- A robot's folded lid closes over a straight-edged end wall, but the lid's side bulges outward in a crease. This piece fills the bulge, so that a straight foam seal has something to press on.
- Datum: foot of the end wall's edge; x outward, z up.
- Wall edge: from (0, 0) to (-7.8, 98.5).
- Lid's inner face: from (5.0, 0) to a crease at (32.4, 53.8), then to (-0.7, 98.5). Aluminium, 2 mm.
- Seal: foam tape on the wall's edge, 10 mm wide and 5 thick. It seals when squeezed to 3.5 mm.
- Along the robot there are 11.5 mm between the neighbours.
- Load: the foam's push only. Wet on one side, -25 to +60 °C.
- 240 a year, for left and right, front and rear.

The seal wants a flat face 3.5 mm outside the wall's edge. That gives the inner side. The outer side follows the lid, less 0.05 mm for glue, and its corner is rounded to sit in the crease.

What is left is a flat triangle, 98.5 mm high and 33 mm deep at the crease. It runs out to about 1.5 mm at the foot and 3.5 mm at the top. Strength hardly matters, as foam is all that pushes on it.

It is 9 mm thick, half a millimetre inside the tape at each edge, so it can't touch its neighbours.

I print it in PA12. The powder holds up the thin ends, many fit in one batch, and there is no mould to pay for. Both flat faces are alike, so the same piece turned over serves the other side. It is painted and bonded into the lid.

CAD program (CadQuery, mm):

```python
"""Shell rib. Fills the crease at an end of the shell, so that the end seal has a flat to wedge on.

x = 0 is the robot's middle, z = 0 the ground under its wheels and y = 0 the middle of the rib's thickness. The foot of the wall's edge lies at x = 164.26, z = 319.
"""

import cadquery as cq

BOND = 0.05  # glue line between rib and shell
TUB_T = 3
WING_Z = 316
FLOOR_Z = WING_Z + TUB_T
SHELL_T, DECK_Z, DECK_HALF, CREASE_Z, CREASE_HALF, CHIN_HALF = 2, 423, 162, 373, 199, 170
END_SEAL_W = 10
END_SEAL_GAP = 3.5


def inset(points, distance):
    """The line that runs at a distance to the left of the given one."""
    points = [cq.Vector(*point) for point in points]
    ways = [(b - a).normalized() for a, b in zip(points, points[1:])]
    lefts = [cq.Vector(-way.y, way.x) for way in ways]
    pairs = zip(lefts[:1] + lefts, lefts + lefts[-1:])
    moved = [point + (a + b) * (distance / (1 + a.dot(b))) for point, (a, b) in zip(points, pairs)]
    return [(point.x, point.y) for point in moved]


HULL_SECTION = [(CHIN_HALF, WING_Z), (CREASE_HALF, CREASE_Z), (DECK_HALF, DECK_Z)]
BULKHEAD_TOP = [(CHIN_HALF - SHELL_T - END_SEAL_GAP, WING_Z), (DECK_HALF - SHELL_T - END_SEAL_GAP, DECK_Z - SHELL_T - END_SEAL_GAP)]


def x_at(line, z):
    (x0, z0), (x1, z1) = line
    return x0 + (x1 - x0) * (z - z0) / (z1 - z0)


chin, crease, deck = inset(HULL_SECTION, SHELL_T + BOND)
low, high = FLOOR_Z, BULKHEAD_TOP[1][1]
corners = [(x_at(BULKHEAD_TOP, low) + END_SEAL_GAP, low), (x_at((chin, crease), low), low), crease,
           (x_at((crease, deck), high), high), (x_at(BULKHEAD_TOP, high) + END_SEAL_GAP, high)]
rib = (
    cq.Workplane("XZ")
    .polyline(corners)
    .close()
    .extrude(END_SEAL_W / 2 - 0.5, both=True)
    .edges(">X")
    .fillet(SHELL_T)
)

result = rib
```
